This shaft makes a switch snap: turned by a stem, it pushes two opposed spring sliders apart for 57°, is then thrown on by them for another 57°, and drives a cam behind it; a jammed switch can load it with 4 N m. Taking its thrust face on the housing as datum, a 10.4 mm bearing hole runs 1.5 mm forward, and the stem's socket starts 2 mm forward and is 26 mm deep, 10.2 mm across with a 7.6 mm root and two opposed dog spaces of 95°, of which 24° must stay free travel. Seen from behind, the shaft turns anticlockwise from OFF to ON; in OFF the dog spaces run from 54.5° to 149.5° anticlockwise of the sliders' line, and again opposite. Backward, the sliders fill 0.2 to 11.8 mm, their noses 3.7 mm from the axis at rest and 4.5 mm further out at the crest with 62 N each; the cam can be driven from 12.1 to 16.4 mm, and a fixed 3 mm pin enters from behind as far as 13.8 mm. We need 100,000 a year, insulating and flame-retardant.

One profile can do both jobs at the back: a two-pointed star, 16.3 mm long, pushes the sliders with its front part and the cam with its rear part.

Its points lie 8.2 mm from the axis, which gives the 4.5 mm lift over the noses, and are rounded to 1 mm to slide under 62 N. The waist is 6.9 mm across its flanks at the front and, with the draft, 6.7 mm where the cam begins. That is the weak section: counting only the circle inside it, less the core, 4 N m gives about 72 MPa in shear. The points add to that section, but a jam test has to confirm it.

At the front, two 70° dogs on a 7.4 mm root leave the 24° free, with 0.5° of slack at each end. They reach 14 mm into the socket, which keeps their pressure just under 30 MPa.

The shaft is moulded in glass-filled, flame-retardant nylon, so nothing metal leads to the hand. It is cored 3.2 mm from both ends, with a 3 mm web between. The rear core runs on the pin.

CAD program (FreeCAD, mm):

```python
"""Cam shaft. The hand turns it to the sliders' noses; from there their springs throw it on, ahead of the hand.

z runs backward, and the thrust face on the housing lies at z = -12. The sliders move along x. Drawn in OFF.
"""

import math
import FreeCAD as App
import Part
from FreeCAD import Vector

DRAFT = 0.5
WALL = 1.5
HOUSING_Z = -13.5
THROW, LOST = 90, 24  # degrees; the cam shaft has this much free travel on the stem, and the face cam on the shaft
SWING = THROW + LOST  # of the cam shaft, which goes over centre half way
KEY_D = 10
KEY_ROOT_D = 7.4
KEY_END = -28
DOG_SPAN = 70
CORE_D = 3.2
LOBE_PITCH_R = 7.2
LOBE_WAIST = 2.6
LOBE_R = 1
STAR_END = 4.3


def polar(radius, angle):
    return Vector(radius * math.cos(math.radians(angle)), radius * math.sin(math.radians(angle)), 0)


def inset(length):
    """How far a wall leans in over this length by the mould's draft."""
    return abs(length) * math.tan(math.radians(DRAFT))


def drafted(radius, start, end):
    """Round pin from start to end along z, its wall leaning in by the mould's draft."""
    length = abs(end - start)
    return Part.makeCone(radius, radius - inset(length), length, Vector(0, 0, start), Vector(0, 0, end - start))


def dogs():
    """Coupling between stem and cam shaft."""
    length = HOUSING_Z - KEY_END
    half = DOG_SPAN / 2
    reach = KEY_D * 0.6
    width = reach * math.tan(math.radians(half))
    wedge = Part.Face(Part.makePolygon([
        Vector(0, 0, HOUSING_Z),
        Vector(width, reach, HOUSING_Z),
        Vector(-width, reach, HOUSING_Z),
        Vector(0, 0, HOUSING_Z),
    ]))
    # the slant of the extrusion gives both flanks their draft
    wedge = wedge.extrude(Vector(0, inset(length) / math.sin(math.radians(half)), -length))
    dog = drafted(KEY_D / 2, HOUSING_Z, KEY_END).common(wedge)
    # the seam of the root lies inside a dog
    root = drafted(KEY_ROOT_D / 2, HOUSING_Z, KEY_END).rotated(Vector(0, 0, 0), Vector(0, 0, 1), 90)
    return [root, dog, dog.rotated(Vector(0, 0, 0), Vector(0, 0, 1), 180)]


def star(turn, z, play=0):
    """Outline of the detent star, turned so far from OFF."""
    turn -= SWING / 2
    radius = LOBE_R + play
    lobe = math.degrees(math.atan2(LOBE_PITCH_R, LOBE_WAIST))
    arcs = []
    for angle, reach, half in (
        (0, LOBE_PITCH_R, lobe),
        (90, LOBE_WAIST, 90 - lobe),
        (180, LOBE_PITCH_R, lobe),
        (270, LOBE_WAIST, 90 - lobe),
    ):
        centre = polar(reach, angle + turn) + Vector(0, 0, z)
        arcs.append(Part.Arc(*[centre + polar(radius, angle + turn + a) for a in (-half, 0, half)]))
    edges = []
    for arc, following in zip(arcs, arcs[1:] + arcs[:1]):
        edges.append(arc.toShape())
        edges.append(Part.LineSegment(arc.EndPoint, following.StartPoint).toShape())
    return Part.Wire(edges)


thrust = HOUSING_Z + WALL
detent = Part.makeLoft([star(0, thrust), star(0, STAR_END, -inset(STAR_END - thrust))], True, True)
disc = Part.makeCylinder(KEY_D / 2, WALL, Vector(0, 0, HOUSING_Z))
shaft = disc.multiFuse([detent] + dogs()).removeSplitter()
shaft = shaft.makeChamfer(0.5, [e for e in shaft.Edges if e.BoundBox.ZMax < KEY_END + 0.01])
for start, end in ((STAR_END, thrust + WALL), (KEY_END, HOUSING_Z)):
    shaft = shaft.cut(drafted(CORE_D / 2, start, end))

result = shaft
Part.show(result)
```
